A drone's springy landing leg lies in an inverted U-shaped seat under the fuselage, and this part closes the seat from below. The seat is 10 mm thick and 52 mm wide, with two M4 screws 21 mm to each side of the leg's middle. On the leg's underside is a flat strip 22 mm wide, and the seat's two feet end 0.2 mm above the strip's face. Level landings push the leg up into the seat. If half the weight of the 23 kg aircraft rests on one foot, however, the leg levers about the nearer seat and pulls down on the farther one with about 360 N. The leg must not rattle or lift off. It must come out when bent, and 200 of these are needed a year.

I use the 0.2 mm step as a spring. A flat bar drawn up by its two screws bends over the strip until it meets the seat's feet, and keeps pressing on the leg from then on.

At 3 mm thick and 10 mm wide, that bend presses with about 430 N at roughly 145 MPa, well inside what 6061-T6 bears. This is more than the 360 N pull, so the leg stays on its seat and the bar's stress hardly changes. The force goes with the cube of the thickness: a 2 mm bar would press with only about 130 N and let the leg lift.

The outline follows the seat, 52 x 10 mm with 2 mm corners, and has two 4.5 mm holes 42 mm apart. A flat shape like this is laser cut from plate, and tumbling takes off the sharp edges.

The model, in build123d:

```python
"""Leg strap."""

from functools import cache
from build123d import *

CLEAR = {2: 2.4, 3: 3.4, 4: 4.5, 5: 5.5}  # clearance holes, ISO 273 medium
BLOCK_W = 52
BLOCK_T = 10
BLOCK_BOLTS = 42
STRAP_T = 3


@cache
def make_leg_strap():
    """Closes a block, and squeezes the leg before it meets the block's feet."""
    with BuildPart() as strap:
        with BuildSketch():
            RectangleRounded(BLOCK_T, BLOCK_W, 2)
            with GridLocations(1, BLOCK_BOLTS, 1, 2):
                Circle(CLEAR[4] / 2, mode=Mode.SUBTRACT)
        extrude(amount=STRAP_T)
    return strap.part


result = make_leg_strap()
```
